A servo rotor has three rows of eight magnets, and this part carries the first row and the last, so 12,000 are needed a year. It slides on a 24.97 mm shaft with an 8 mm wide key whose top lies 15.5 mm from the axis, is bonded there with retaining compound, is 25.4 mm long, and passes on 6.6 N m. Its magnets are flat-backed, 15.8 mm wide and 4 mm thick in the middle, with their outer faces on a 51 mm circle; measured from the key, one row must be turned 5° one way and the other row 5° the other way, the magnets are glued on, and the part conducts their flux at up to 5000 rpm.

The flux through a rotor core hardly changes, so it needn't be laminated. A constant section with a keyway and eight facets suits pressing and sintering; afterwards only the bore is machined, to 25 mm, for 0.03 mm of play on the shaft. The retaining compound fills this play and the keyway's, so the core doesn't rock on its key when the torque reverses.

The facets follow from the magnets: 51 - 2 x 4 = 43 mm across flats. A rib, 1.6 mm wide, stands about 0.9 mm out of each corner. The ribs space the magnets with some 0.1 mm of play on each side, so gluing needs no fixture for that.

The facets are turned 5° against the keyway. Turned end for end, the same part gives 5° the other way, so one press tool serves both rows.

The keyway is 8.05 mm wide and reaches 15.8 mm from the axis, 0.3 above the key. About 5.4 mm of iron remains over it. Both ends of the bore are chamfered.

The part in CadQuery (millimetres):

```python
"""End core."""

import math
import cadquery as cq

LEAD_IN = 0.5
TEETH = 12
POLES, ROWS, ROW_L = 8, 3, 25.4
SKEW = 360 / math.lcm(TEETH, POLES) / ROWS
CORE_FLATS, CORE_BORE, CORE_RIB_W, CORE_RIB_R = 43, 25, 1.6, 24.2
KEY_W = 8
KEY_HUB = 3.3

CORE_PROFILE = [(CORE_BORE / 2 + LEAD_IN, ROW_L), (CORE_BORE / 2, ROW_L - LEAD_IN), (CORE_BORE / 2, LEAD_IN), (CORE_BORE / 2 + LEAD_IN, 0)]

core = cq.Workplane("XY").polygon(POLES, CORE_FLATS / math.cos(math.pi / POLES)).extrude(ROW_L)

# ribs that space the magnets
rib = (
    cq.Workplane("XY")
    .box(4, CORE_RIB_W, ROW_L, centered=(True, True, False))
    .edges("|Z")
    .fillet(0.4)
    .translate((CORE_RIB_R - 2, 0, 0))
)
for i in range(POLES):
    core = core.union(rib.rotate((0, 0, 0), (0, 0, 1), i * 360 / POLES))
core = core.rotate((0, 0, 0), (0, 0, 1), 180 / POLES + SKEW)

bore = (
    cq.Workplane("XZ")
    .polyline([(0, ROW_L), *CORE_PROFILE, (0, 0)])
    .close()
    .revolve(360, (0, 0, 0), (0, 1, 0))
)
keyway = (
    cq.Workplane("XY")
    .box(KEY_W + 0.05, CORE_BORE / 2 + KEY_HUB, ROW_L, centered=(True, False, False))
    .edges("|Z")
    .fillet(0.25)
)

result = core.cut(bore).cut(keyway)
```
